- Job: carry a customer's finger and slide 6 mm outwards, driven by a sloping hook. Three jaws sit at 120° round one axis; 1,800 a year.
- Datum: sole and gripper axis, jaw closed.
- Guide: slot 28 wide and 4.5 high, under aluminium lips 20 apart that reach 10.5 above the sole. The slot is open at the rim, 50 from the axis.
- Hook: T-section, 12 wide and 3.94 thick on a 5.5 web, falling outwards at 45°. Its inner face meets the sole's plane 21 from the axis. It pulls in and pushes out, and at assembly enters from above. It is 9 high, from 0.5 to 9.5 above the sole with the jaw closed and 6 higher with it open. Its web is 4.5 long and stands on a core that slopes alike.
- Finger: M4 screws, 22 along by 14 across, centred 35 from the axis; crossed 6 mm keys on the same centre; seat 16 above the sole.
- A cover's roof lies 16.4 up, to 20.7 from the axis.
- Loads: square to the hook's faces, up to 4,120 N pulling in and 4,410 N pushing out; 500 N down on the seat.
- Centring within 0.1 mm; millions of greased cycles.

Hook and guides slide under load for millions of cycles, so the jaw is 16MnCr5: milled soft, case-hardened, then ground on its bearing faces.

Foot and waist are each 0.08 mm under the guide's size. The head starts 10.8 up, 0.3 clear of the lips. The hook's slot is 13 wide with a 6.5 neck, leaving 0.5 mm at each face that doesn't bear. It is open at both ends, so a grinding wheel can pass through, and a 1.2 mm funnel at the top leads the hook in. Its lips are 4 mm thick and thin out only at the top; at 4,120 N their bending stress stays under 200 MPa.

The cross keyway is ground from the hook's pulling faces, because that distance sets the centring. The long keyway can stay as hardened.

The nose slopes with the hook, and its corners are cut back to clear the neighbouring jaws. The feet's tips are blunted so that they don't scrape the lips. Beside the M4 threads the waist leaves 1 mm of wall.

The part in build123d (millimetres):

```python
"""Jaw; its origin is on its sole, under its nose, 6.5 out from the gripper's axis when closed."""

from math import cos, radians, sin, tan
from build123d import *

GUIDE_PLAY = 0.08
EDGE = 0.3
LEAD = 0.5  # lead-in chamfers
M4 = (4, 0.7, 3.3)
DRILL_POINT = 140
FOOT_H = 4.5
WAIST_W = 20
JAW_W, JAW_H, HEAD_H = 27.5, 16, 5.2
JAW_END_R = 50.5
JAW_L, NOSE_CUT = 44, (2.5, 4.3)  # the nose's corners are cut, along and across, to clear the neighbours
TOE_CUT, TOE_CORNER, TOE_BITE = 1.6, 1.5, 0.2  # blunts the tip of each foot into a 45 degree lead-in
KEY_W, KEY_DEPTH, KEY_R, KEY_END_R = 6, 2.5, 35, 22  # for the finger's 6 mm keys, DIN 6885
CROSS_KEY_W, LONG_KEY_W = KEY_W + 0.02, KEY_W + 0.06  # the first is ground and sets the finger's radius, the second stays as hardened
FINGER_ALONG, FINGER_ACROSS = 22, 14
FINGER_THREAD, FINGER_DRILLED = 8, 10
NOSE_R = JAW_END_R - JAW_L
JAW_WAIST_W, JAW_FOOT_H = WAIST_W - GUIDE_PLAY, FOOT_H - GUIDE_PLAY
SLOPE = 45  # from the axis
HOOK_R = 21  # where the pulling face meets the sole of a closed jaw
HOOK_W, HOOK_T, WEB_W, LIP_T = 12, 4, 5.5, 4
HOOK_ROOM = 0.5  # at each face that doesn't bear
HOOK_SLOT_W, NECK_W = HOOK_W + 2 * HOOK_ROOM, WEB_W + 2 * HOOK_ROOM
FUNNEL = 1.2  # chamfer round the slot's upper mouth, which leads the hook in
MOUTH_X = HOOK_R - NOSE_R + HOOK_T / cos(radians(SLOPE)) - (JAW_H - FUNNEL) * tan(radians(SLOPE))  # where the pushing face ends
UP = (Align.CENTER, Align.CENTER, Align.MIN)
DOWN = (Align.CENTER, Align.CENTER, Align.MAX)


def facing(z, way):
    """A level face that looks up (1) or down (-1), with the piece's own x."""
    return Plane((0, 0, z), x_dir=(1, 0, 0), z_dir=(0, 0, way))


def slope_plane(x, z):
    """The hook's pulling face through (x, 0, z): its x runs down the slope, its z out and up."""
    s, c = sin(radians(SLOPE)), cos(radians(SLOPE))
    return Plane((x, 0, z), x_dir=(s, 0, -c), z_dir=(c, 0, s))


FINGER_HOLES = [(KEY_R - NOSE_R + i * FINGER_ALONG / 2, j * FINGER_ACROSS / 2) for i in (-1, 1) for j in (-1, 1)]
JAW_HOOK = slope_plane(HOOK_R - NOSE_R, 0)
TOE_X = TOE_CUT - TOE_CORNER - JAW_FOOT_H / cos(radians(SLOPE)) - LIP_T * tan(radians(SLOPE))
TOE_Y, TOE_DEPTH = JAW_WAIST_W / 2 - TOE_BITE + TOE_CORNER, TOE_CUT + EDGE


def drilled(d, depth, sized=None, chamfer=0):
    """The room of a blind hole down from z = 0; sized is (diameter, depth) of its thread or reamed part."""
    top, end = sized or (d, depth)
    outline = [(0, 0), (top / 2 + chamfer, 0), (top / 2, -chamfer), (top / 2, -end), (d / 2, -end), (d / 2, -depth),
               (0, -depth - d / 2 / tan(radians(DRILL_POINT / 2)))]
    return turned(list(dict.fromkeys(outline)))


def tapped(thread, thread_depth, depth, chamfer=EDGE):
    return drilled(thread[2], depth, (thread[0], thread_depth), chamfer)


def turned(outline):
    """A solid of revolution about z from its (radius, z) corners."""
    with BuildPart(mode=Mode.PRIVATE) as solid:
        with BuildSketch(Plane.XZ):
            Polygon(*outline, align=None)
        revolve(axis=Axis.Z)
    return solid.part


def cut_at(plane, points, room):
    """Sinks a hole's room into the piece at each point of a face."""
    with Locations(*[plane.location * Pos(*p) for p in points]):
        add(room, mode=Mode.SUBTRACT)


side = JAW_W / 2
with BuildPart() as jaw:
    with BuildSketch():
        Polygon((0, 0), (JAW_L, 0), (JAW_L, side - LEAD), (JAW_L - LEAD, side), (NOSE_CUT[0], side), (0, side - NOSE_CUT[1]), align=None)
        mirror(about=Plane.XZ)
    extrude(amount=JAW_H)
    # Side grooves for the plate's lips; the nose's cut corners lead the waist in
    with BuildSketch(Plane.XY.offset(JAW_FOOT_H)):
        with Locations((0, JAW_WAIST_W / 2)):
            Rectangle(JAW_L, side, align=(Align.MIN, Align.MIN))
        mirror(about=Plane.XZ)
    extrude(amount=JAW_H - HEAD_H - JAW_FOOT_H, mode=Mode.SUBTRACT)
    # Crossed keyways and threads for the finger
    with BuildSketch(Plane.XY.offset(JAW_H)):
        with Locations((KEY_R - NOSE_R, 0)):
            Rectangle(CROSS_KEY_W, JAW_W)
        with Locations((JAW_L, 0)):
            SlotCenterToCenter(2 * (JAW_END_R - KEY_END_R), LONG_KEY_W)
    extrude(amount=-KEY_DEPTH, mode=Mode.SUBTRACT)
    cut_at(facing(JAW_H, 1), FINGER_HOLES, tapped(M4, FINGER_THREAD, FINGER_DRILLED))
    # Sloping nose, and the blunted tips of the feet
    split(bisect_by=JAW_HOOK.offset(-LIP_T), keep=Keep.TOP)
    with BuildSketch(JAW_HOOK.offset(-LIP_T)):
        with Locations((TOE_X, -side), (TOE_X, side)):
            SlotCenterToCenter(2 * (side - TOE_Y), 2 * TOE_CORNER, rotation=90)
    extrude(amount=TOE_DEPTH, mode=Mode.SUBTRACT)
    # T-slot for the hook, open at both ends, and the funnel at its upper mouth
    with Locations(JAW_HOOK):
        Box(2 * JAW_L, NECK_W, LIP_T, align=DOWN, mode=Mode.SUBTRACT)
        Box(2 * JAW_L, HOOK_SLOT_W, HOOK_T, align=UP, mode=Mode.SUBTRACT)
    for grow in (-EDGE / 2, FUNNEL):
        with BuildSketch(Plane.XY.offset(JAW_H - FUNNEL + grow)):
            RectangleRounded(2 * (MOUTH_X + grow), HOOK_SLOT_W + 2 * grow, EDGE + grow)
    loft(mode=Mode.SUBTRACT)

result = jaw.part
```
